- Separates the inner rings of a roller bearing and a ball bearing on a lathe spindle.
- Shaft seat: 100 diameter.
- The roller bearing's inner ring is 119 across its face, the ball bearing's 116.3. Both have 100 bores.
- A second ring, matched to the same width, separates the outer rings.
- A lock nut clamps the stack; up to 4 kN of thrust passes as well.
- Greased, 4,500 rpm, 400 a year.

A plain ring does this, but its two faces decide whether the bearings sit square. I turn it from 100Cr6 tube, harden it so that the bearing rings can't dent it, and grind the faces parallel. It is ground together with the outer ring's spacer: equal widths keep the roller bearing's two rings in line.

It is 4 wide, which keeps the ball bearings close behind the rollers. The outside is 116, just inside the smaller bearing face, so nothing stands out toward the cage. The bore has 0.04 of play to slide along the shaft, and the edges have 0.4 chamfers.

The part in OpenSCAD (millimetres):

```openscad
// Inner spacer.

$fn = 360;

SLIP = 0.04;  // play of caps, spacers and sliding fits, on the diameter
RING_EDGE = 0.4;
THRUST = [100, 150, 24];
SPACER_L = 4;
INNER_LAND_D = 116;

bore = THRUST[0] + SLIP;
outside = INNER_LAND_D;
length = SPACER_L;

// Half section of a ring that stands on z = 0, with all four corners chamfered.
module band(inner, outer, width, edge) {
    ri = inner / 2;
    ro = outer / 2;
    polygon([
        [ri + edge, 0],
        [ro - edge, 0],
        [ro, edge],
        [ro, width - edge],
        [ro - edge, width],
        [ri + edge, width],
        [ri, width - edge],
        [ri, edge]
    ]);
}

rotate_extrude()
    band(bore, outside, length, RING_EDGE);
```
